A robot's shoulder beam is folded from 4 mm 5052 sheet. A leg hangs from each end and carries the arm's drive. This part stiffens the corner between beam and leg, one at the front and one at the back of each leg. Datum: x from the robot's centre, z from the beam's underside.

- Beam: a rib stands up along its edge, flat from z 8 to 26, and ends at x 128.
- Leg: its outer face runs from (141, 0) down and outward at 15 degrees to the vertical. Its edge is flush with the rib's face down to (163, −83).
- Load: a visitor leans on the shoulder with 200 N, straight down at x 379.
- The leg is bored for bearings and gears after this part is fitted, and must hold its angle.
- 400 a year.

The lean puts 200 × 0.238 = 48 N m into the corner. The leg's 4 mm sheet alone, 133 mm wide, would see about 134 MPa there and would bend enough to tilt the drive. A flat plate on edge at each side is far stiffer.

I cut it by laser from 3 mm 5052, which welds to the beam's own alloy. It laps the rib from x 72 to 128 and runs down the leg's edge to z −86. Its lower edge is a straight diagonal, which leaves a section 54 mm deep at the corner. Half the moment on 3 × 54² / 6 = 1,458 mm³ gives 16 MPa.

The top edge stops 4 mm below the rib's edge, and the outer edge stands 4 mm proud of the leg's face. Both steps leave a land for a fillet weld. At its inner end the plate starts at z 8, where the rib's bend ends. All corners are rounded to 3 mm.

CAD program (build123d, mm):

```python
"""Yoke gusset; the yoke is the shoulder beam with its two legs. Drawn flat: X is the brief's x, and Y is its z plus 1120.
Lapped on a rib and welded along the edge of the leg, in the jig that sets the leg's angle; the leg is bored afterwards.
With them a shoulder sinks 3 mm under a lean of 200 N, and the yoke stays under 90 MPa."""

from build123d import *

SHOULDER_X, SHOULDER_Z, SHOULDER_RISE = 237, 1090, 15
FRAME_TOP = 1120
THICK = 4
YOKE_T = THICK
YOKE_RIB = (256, 26)
YOKE_WING = (-40, 32)
GUSSET_T, GUSSET_ROOT, WELD_LAND = 3, 72, 4
UNIT_BACK = 85  # from the shoulder seam in to the yoke
HERE = Location()
SIDES = (HERE, Rot(0, 0, 180))  # the robot's left, then its right
SHOULDER = Pos(SHOULDER_X, 0, SHOULDER_Z) * Rot(0, 90 - SHOULDER_RISE, 0)
NECK_UNIT = Pos(0, 0, FRAME_TOP + YOKE_T)
UNITS = (*(side * SHOULDER * Pos(0, 0, -UNIT_BACK) for side in SIDES), NECK_UNIT)

(start, end), top = YOKE_WING, FRAME_TOP + YOKE_RIB[1] - WELD_LAND
on_leg = [(UNITS[0] * Pos(x, 0, z)).position for x, z in ((end, -YOKE_T - 2 * WELD_LAND), (end, WELD_LAND), (start - 20, WELD_LAND))]
with BuildPart() as part:
    with BuildSketch() as outline:
        Polygon((GUSSET_ROOT, top), (GUSSET_ROOT, FRAME_TOP + 2 * YOKE_T), *((p.X, p.Z) for p in on_leg), (YOKE_RIB[0] / 2, top), align=None)
        fillet(outline.vertices(), 3)
    extrude(amount=GUSSET_T / 2, both=True)

result = part.part
```
